To swim level, an underwater vehicle needs about 0.8 kg of lift in sea water at the front of its flooded tail. The room is a round bay of 66 mm inner radius, measured aft from the hull joint: a cap's spigot reaches 18 mm into it, and its end wall at 182 mm has a 10.5 mm corner radius. Along each side a tongue of the lower shell stands 10 mm above the axis, in a groove of the upper shell, with its inner face 66 mm from the middle. Cables and their plugs fill the half below the axis. The upper shell lifts off, and the part must come away with it. Air leaves through 3 mm vents at 22 and 173 mm, near the crown, which must stay open. The part works at 100 m. Ten are needed a year.

Only the upper half of the bay is free, so the float is a half cylinder with a flat underside at axis height. Rigid closed-cell foam of 200 kg/m³ gives the lift without a sealed chamber. It must be a grade rated for 100 m of water, which is 1 MPa: a soft foam would be squeezed there and lose its lift. It is milled from a block and bonded into the upper shell.

The radius is 65.8 mm, which leaves 0.2 mm for the bond. The lowest 11 mm of each side stays free of adhesive: there the foam faces the lower shell's tongue, and must slide past it when the upper shell lifts off. The length runs from 26 to 171 mm. The front face clears the spigot by 8 mm and leaves the first vent open. The rear face stops just before the corner radius begins, so the foam needs no matching round, and the second vent stays open too.

The volume is ½π x 65.8² x 145 = 0.99 litres. At 0.825 kg of net lift per litre in sea water, that gives 0.81 kg.

The model, in build123d:

```python
"""Waist float. Foam that fills the upper tail shell; the leads run below it."""

import math
from collections import namedtuple
from build123d import *

R = 75
Fairing = namedtuple("Fairing", "straight arcs lateral vertical bays screws drains vents vent_angle tongue_turn neck")
WALL, BAY_CORNER = 9, 10.5
STAGGER = 70
BLOCK_END = 40
VENT_LEAN = 20  # the vents stand this many degrees to starboard of the crown
STERN_LATERAL = 222
STERN_VERTICAL = STERN_LATERAL + STAGGER
NECK_L = 29
TAIL_ARCS = [(600, 12), (200, 27)]
TAIL_STRAIGHT = 365


def sin(degrees):
    return math.sin(math.radians(degrees))


def cos(degrees):
    return math.cos(math.radians(degrees))


def chain(start, arcs):
    """Tangent arcs that leave the full diameter at start: centre u, centre r, radius, first and last slope."""
    u, r, slope, out = start, R, 0, []
    for radius, turn in arcs:
        cu, cr = u - radius * sin(slope), r - radius * cos(slope)
        out.append((cu, cr, radius, slope, slope + turn))
        slope += turn
        u, r = cu + radius * sin(slope), cr + radius * cos(slope)
    return out


def on_arc(arc, slope, inset=0):
    return arc[0] + (arc[2] - inset) * sin(slope), arc[1] + (arc[2] - inset) * cos(slope)


def arc_end(arc, inset=0):
    return on_arc(arc, arc[4], inset)


TAIL_L, TAIL_END_R = arc_end(chain(TAIL_STRAIGHT, TAIL_ARCS)[-1])
OPEN = -30  # a bay that runs out through the joint
TAIL = Fairing(TAIL_STRAIGHT, chain(TAIL_STRAIGHT, TAIL_ARCS), STERN_LATERAL, STERN_VERTICAL,
               bays=[(OPEN, STERN_LATERAL - BLOCK_END), (STERN_VERTICAL + BLOCK_END, TAIL_L - NECK_L)],
               screws=[STERN_LATERAL + 61 * k for k in (-2, -1, 1, 2, 3, 4, 5)], drains=[338, 490],
               vents=[22, 173, 341, 490], vent_angle=90 + VENT_LEAN, tongue_turn=27, neck=True)
FLOAT_GAP = 0.2
WAIST_FLOAT = (26, 171)


def meridian(f, inset, start, turn=90):
    """The fairing's line, inset under the skin, from u = start until its slope reaches turn."""
    with BuildLine() as line:
        Line((start, R - inset), (f.straight, R - inset))
        for arc in (a for a in f.arcs if a[3] < turn):
            RadiusArc(on_arc(arc, arc[3], inset), on_arc(arc, min(arc[4], turn), inset), arc[2] - inset)
    return line.wire()


def plan(f, inset=0, start=0):
    """Half of the fairing's plan, closed along the axis."""
    u, r = arc_end(f.arcs[-1], inset)
    with BuildSketch() as sketch:
        with BuildLine():
            add(meridian(f, inset, start))
            Polyline(*([(u, r)] if f.neck else []), (u, 0), (start, 0), (start, R - inset))
        make_face()
    return sketch.sketch


def room(f, first, last, inset=WALL, corner=BAY_CORNER):
    """The half section of the inside between two stations, with round corners."""
    with BuildSketch() as sketch:
        add(plan(f, inset, OPEN))
        with Locations((first, 0)):
            Rectangle(last - first, R, align=Align.MIN, mode=Mode.INTERSECT)
        corners = [v for v in sketch.vertices() if v.Y > 1 and v.X > 0 and min(abs(v.X - first), abs(v.X - last)) < 1e-4]
        if corner:
            fillet(corners, corner)
    return sketch.sketch


def float_section(f, stations, corner=0):
    return room(f, *stations, WALL + FLOAT_GAP, corner)


with BuildPart() as block:
    revolve(float_section(TAIL, WAIST_FLOAT), Axis.X, 180)

result = block.part
```
